The pump rooms of a ventilated acid cabinet are closed at the rear by two screwed covers. This part seals one cover, so that room air doesn't bypass the intended inlets and fumes stay inside. Positions count from the opening's centre.

- Opening in the flat rear panel: 480 x 360 mm, corner radius 12 mm. Nothing may narrow it.
- Cover: a flat plate, 520 x 400 mm.
- Ten spacers, 10 mm across and 3 mm high, set the gap between panel and cover. They stand at x = ±83.3 and ±250 mm on y = ±190 mm, and at x = ±250 mm on y = 0.
- Pressure difference: at most 250 Pa.
- The cover comes off for pump service and goes back on the same seal.
- Acid fumes, 15 to 40 °C.
- Two per cabinet, 50 a year.

With only 250 Pa to hold, the seal needs softness more than strength. A stiff rubber would bow the cover between screws that stand up to 190 mm apart, so I use soft EPDM foam. Its life in the fumes is to be tested.

The foam is 4.5 mm thick. The spacers stop the cover at 3 mm, which squeezes it by a third, however hard the screws are drawn.

The ring is as wide as the cover's lap, 20 mm, and its inner edge follows the opening. Each spacer sits in a 10.4 mm hole in the middle of that width. This leaves 4.8 mm of foam on either side, and about 4 mm outside the corner ones, so the seal runs unbroken past every screw.

It is cut in one piece from sheet, since a ring made of strips would have a joint to leak at each corner.

CAD program (OpenSCAD, mm):

```openscad
// Pump hatch gasket.

$fn = 96;

DOOR_GAP = 2;
DOOR_R = 12;
FOAM_T = 4.5;
RIM_PITCH = 210;
HATCH_SPACER = 10;
HATCH_LAP = 22;
PUMP_HATCH = [480, 360];

// Openings are given by their edges: [x0, x1, y0, y1].
function grown(opening, by) =
    [opening[0] - by, opening[1] + by, opening[2] - by, opening[3] + by];

function centred(size, x = 0, y = 0) =
    [x - size[0] / 2, x + size[0] / 2, y - size[1] / 2, y + size[1] / 2];

// Evenly spaced positions from a to b, no further apart than RIM_PITCH.
function spaced(a, b) =
    let (n = ceil((b - a) / RIM_PITCH))
    [for (k = [0 : n]) a + k * (b - a) / n];

// Screws round a clear opening: at the corners, and evenly along the sides.
function rim_screws(opening) =
    let (
        rim = grown(opening, 10),
        across = spaced(rim[0], rim[1]),
        up = spaced(rim[2], rim[3])
    )
    concat(
        [for (x = across, y = [rim[2], rim[3]]) [x, y]],
        [for (x = [rim[0], rim[1]], k = [1 : 1 : len(up) - 2]) [x, up[k]]]
    );

// A rounded rectangle by its edges.
module span(edges, radius) {
    translate([edges[0] + radius, edges[2] + radius])
        offset(r = radius)
            square([edges[1] - edges[0] - 2 * radius,
                    edges[3] - edges[2] - 2 * radius]);
}

// Round holes.
module holes(d, points) {
    for (p = points)
        translate(p)
            circle(d = d);
}

clear = centred(PUMP_HATCH);

module foam() {
    linear_extrude(height = FOAM_T)
        difference() {
            span(grown(clear, HATCH_LAP - DOOR_GAP), DOOR_R);
            span(clear, DOOR_R);
            holes(HATCH_SPACER + 0.4, rim_screws(clear));
        }
}

foam();
```
